In the jaw of a paving clamp, an outer rib carries a foot. This part ties the rib to the jaw's guide tube, so that the foot's load does not rest on the rib's weld alone.

Measured inward from the outer face of the rib's boss:

- 0 to 45 mm: boss, 25 mm bore, 40 mm outside. A 9 mm cross hole for an M8 key bolt lies at 15 mm.
- 45 to 50 mm: rib, 25.5 mm hole.
- 50 to 124 mm: open gap.
- 124 to 164 mm: guide tube with a 25 mm hole in each wall.

Further requirements:

- Load: 3 kN across the gap.
- It goes in from outside after the jaw is welded, and must come out again.
- Outdoors, 300 a year.

The gap makes this a bending problem. Taken as a plain cantilever, 3 kN over 75 mm gives 225 Nm, or about 119 MPa where the shank enters the guide tube, 26.8 mm thick. C45 carries that with room to spare.

Boss, rib and tube are in line only as well as the welding jig puts them, so a straight pin needs 0.3 mm of play in the 25 mm bores. That play has a price: even with the holes in line, the rib can shift about 0.8 mm before such a pin bears in both boss and tube, and until then the weld carries the foot alone. The shank is therefore a 1:50 taper, 29.4 mm thick under the head and 26 mm at the far end, which sits without play and takes load from the start.

The taper needs work on the welded jaw, which is asked of the jaw's designer: boss and rib are opened to 28 mm, then a taper reamer goes in from outside through boss, rib and both tube walls. The plated pin is the gauge: the holes are deep enough when it bears in the boss and both walls and its cross hole meets the boss's. The boss keeps a wall of 5.3 mm. The pin is then greased and driven home.

How the load splits depends on how far the rib and its weld give, which is not worked out here. So the rib's weld must still be sized for the foot's whole load before the jaw is made.

The shank is 172.4 mm long and ends 4 mm past the tube's inner wall, so both walls bear. A chamfer at its end, 1 mm deep and 2 mm long, helps it find the holes.

A head 45 mm across and 6 mm thick stands 4 mm off the 40 mm boss, so that the taper can seat and a forked wedge can drive the pin out again. A 9 mm cross hole 19 mm under the head lines up with the boss for the key bolt, which keeps the pin in. It is turned from bar, cross-drilled and zinc-plated.

The model, in FreeCAD:

```python
"""Rib pin."""

import FreeCAD as App
import Part
from FreeCAD import Vector

T5 = 4.76
CLEAR = {4: 4.5, 5: 5.5, 6: 6.6, 8: 9, 10: 11, 12: 13.5, 16: 17.5, 20: 22}  # clearance holes, ISO 273 medium
GUIDE = (40, 80, 3)
SET_GUIDE_Y = 220
RIB_Y = 317
RIB_PIN_D = 25  # the bores, before they are reamed
RIB_REAM, RIB_TAPER = 1, 50  # the thin end is this much thicker than the bores; 1:50, reamed through boss, rib and tube after welding
RIB_BOSS_L = 45
RIB_HEAD_D = 45
RIB_HEAD_H = 6
RIB_HEAD_GAP = 4  # from head to boss: the taper seats first, and a forked wedge gets in
RIB_PIN_L, RIB_KEY_AT = RIB_HEAD_GAP + RIB_Y + T5 / 2 + RIB_BOSS_L - SET_GUIDE_Y + GUIDE[0] / 2 + 4, 30


def bore(shape, d, point, way, depth):
    """A plain hole from point, along way, in shape."""
    return shape.cut(Part.makeCylinder(d / 2, depth, point, way))


PX = Vector(1, 0, 0)

head, tip = RIB_HEAD_D / 2, (RIB_PIN_D + RIB_REAM) / 2
root = tip + (RIB_PIN_L - 2) / RIB_TAPER / 2
points = [(0, -RIB_HEAD_H), (head - 1, -RIB_HEAD_H), (head, 1 - RIB_HEAD_H), (head, 0), (root, 0), (tip, RIB_PIN_L - 2), (tip - 1, RIB_PIN_L), (0, RIB_PIN_L)]
profile = Part.Face(Part.makePolygon([Vector(x, 0, z) for x, z in points + points[:1]]))
part = profile.revolve(Vector(0, 0, 0), Vector(0, 0, 1), 360)
part = bore(part, CLEAR[8], Vector(-RIB_PIN_D, 0, RIB_HEAD_GAP + RIB_BOSS_L - RIB_KEY_AT), PX, 2 * RIB_PIN_D)

result = part.removeSplitter()
Part.show(result)
```
